M2 screws lie loose in a hopper; a turning drum must lift them and drop them onto a feed rail. The same drum swings a brush. Datum: motor axis, z from the hub's end toward the hopper.

- Motor: 6 mm shaft with a flat, reaching z = 10; 15 rpm, anticlockwise seen from the hopper, 0.4 N m. A plate lies at z = -2.
- Hopper lip: 93.6 outside diameter, ends at z = 32. Screws must not escape there.
- Rail and guides reach in to z = 16, within 30.5 of the axis.
- The brush's pivot is 56.5 above the axis; its barrel has a radius of 5. Its fork, slot 32.3 wide, lies from z = 1 to 7.5. The brush's edge is 45.6 below the pivot and must move about 9 each way.
- At least one screw every 4 s. 300 a year.

Cup, scoops and cam in one piece need no joints, but a mould for that shape doesn't pay at 300 a year. It is printed in PA12 powder, which needs no supports under the scoops.

The cup is 100 across, 1.5 below the brush's barrel, with a 2.5 wall. Its bore passes the hopper's lip with 0.7 of gap and laps it by 3, so a screw can't fall straight out. The floor ends at z = 11, 5 behind the rail.

Six scoops, 2.5 thick, stand at 45 degrees, hooked forward to tip their screws near the top. They stay outside a radius of 35 and clear the guides. At 15 rpm they make 90 lifts a minute, ample even if many fail.

The hub is an eccentric 32 across, 11 off the axis. It swings the brush by 45.6 x 11 / 56.5 = 8.9 each way. A cross hole takes a threaded insert for the set screw onto the shaft's flat. Square to the throw, the insert's mouth, 8.7 from the axis, would lie only 0.4 under the eccentric's rim, where the fork runs, and melting it in would break or raise that rim. So the hole is turned 20 degrees about the axis toward the eccentric's thick side, which leaves 2.7. From the mouth it is 5 wide right out to the rim; where it crosses the rim, the fork still bears on 1.5 of its 6.5.

The model, in FreeCAD:

```python
"""Scoop drum. Its axis is z; z = 0 is the hub's end."""

import FreeCAD as App
import Part
from FreeCAD import Vector

UP = Vector(0, 0, 1)
RIGHT = Vector(1, 0, 0)
DRUM_D = 100
DRUM_Y = (115, 142)
DRUM_SCOOPS = 6
BULKHEAD_Y = 152
SCOOP_TILT = 45
DRUM_WALL = 2.5
DRUM_PLAY = 0.7
LIP_Y = (112, 118)
CAM_D, CAM_THROW, CAM_SCREW = 32, 11, 4.5  # the drum's hub is an eccentric, which swings the brush 9 each way
CAM_TURN = 20  # degrees from square to the throw, toward the thick side, so that the insert lies 2.7 under the rim

r, length, back = DRUM_D / 2, BULKHEAD_Y - 2 - DRUM_Y[0], BULKHEAD_Y - 2 - DRUM_Y[1]
floor = back + 3

drum = Part.makeCylinder(r, length - back, Vector(0, 0, back))
drum = drum.cut(Part.makeCylinder(r - DRUM_WALL, length - floor + 1, Vector(0, 0, floor)))
hub = Part.makeCylinder(4.5, back)
cam = Part.makeCylinder(CAM_D / 2, back - 1, Vector(0, -CAM_THROW, 1))

# hooked forward, so that they tip their screws out over the rail
scoop = Part.makeBox(18, 2.5, DRUM_Y[1] - 3 - LIP_Y[1] - DRUM_PLAY, Vector(-9, -1.25, floor))
scoop.rotate(Vector(0, 0, 0), UP, -SCOOP_TILT)
scoop.translate(Vector(r - 8, 0, 0))
scoops = [scoop.rotated(Vector(0, 0, 0), UP, i * 360 / DRUM_SCOOPS) for i in range(DRUM_SCOOPS)]

part = drum.multiFuse([hub, cam] + scoops).removeSplitter()

part = part.cut(Part.makeCylinder(6.1 / 2, floor + 2, Vector(0, 0, -1)))
out, start = App.Rotation(UP, -CAM_TURN).multVec(RIGHT), CAM_D / 2 + 2  # it starts clear of the slanting rim
mouth = out * start + Vector(0, 0, CAM_SCREW)
part = part.cut(Part.makeCylinder(4 / 2, start - 1, mouth, out * -1))
part = part.cut(Part.makeCylinder(5 / 2, start - 8.7 + 1, mouth + out, out * -1))  # for a heat-set insert M3

result = part.removeSplitter()
Part.show(result)
```
